Two flat leaf springs, 0.38 mm thick, carry the motor of a bench mixer, and this part presses their ends flat so that they bend only where they should. Each spring end is 70 mm wide and 12 mm long, and its free arms must begin at the inner edge of that strip. From the middle of the strip, M4 screws pass at 26 mm to either side; at two of the six places an M5 screw also passes through the middle. The spring pulls with about 50 N along its length and twists the joint with 70 N mm as it moves 1.5 mm. It sits inside a housing that may get damp. Six go in each mixer, so 60,000 a year.

At 60,000 a year a flat steel blank from a compound die is the natural answer, so one shape serves all six places. It is DC01, tumbled and zinc plated against damp.

The bar covers the spring end, 70 x 12 mm. Its long straight edge sets where the arms start to bend, so that edge has no notches, and only the corners are rounded, at 3 mm, which frees the outer 3 mm of each arm a little sooner. It is 1.9 mm thick, five times the spring, and spreads the pressure of the two screws across the strip.

The outer holes are 4.5 mm for M4 and the middle one is 5.5 mm for M5. The middle hole leaves 3.25 mm of metal to each edge, more than the thickness, so it pierces without bulging the side. Four of the six bars don't use it, but a second die would cost more than the hole.

The model, in build123d:

```python
"""Clamp bar."""

from build123d import *

LEAF_HALF = 35
BAR_W = 12
BAR_T = 1.9
CLAMP_X = 26
CLAMP_HOLE = 4.5
PLATE_R = 3
BALLAST_HOLE = 5.5


def bar_holes(y=0):
    return [((-CLAMP_X, y), CLAMP_HOLE), ((0, y), BALLAST_HOLE), ((CLAMP_X, y), CLAMP_HOLE)]


with BuildPart() as bar:
    with BuildSketch():
        RectangleRounded(2 * LEAF_HALF, BAR_W, PLATE_R)
        for at, d in bar_holes():
            with Locations(at):
                Circle(d / 2, mode=Mode.SUBTRACT)
    extrude(amount=BAR_T)

result = bar.part
```
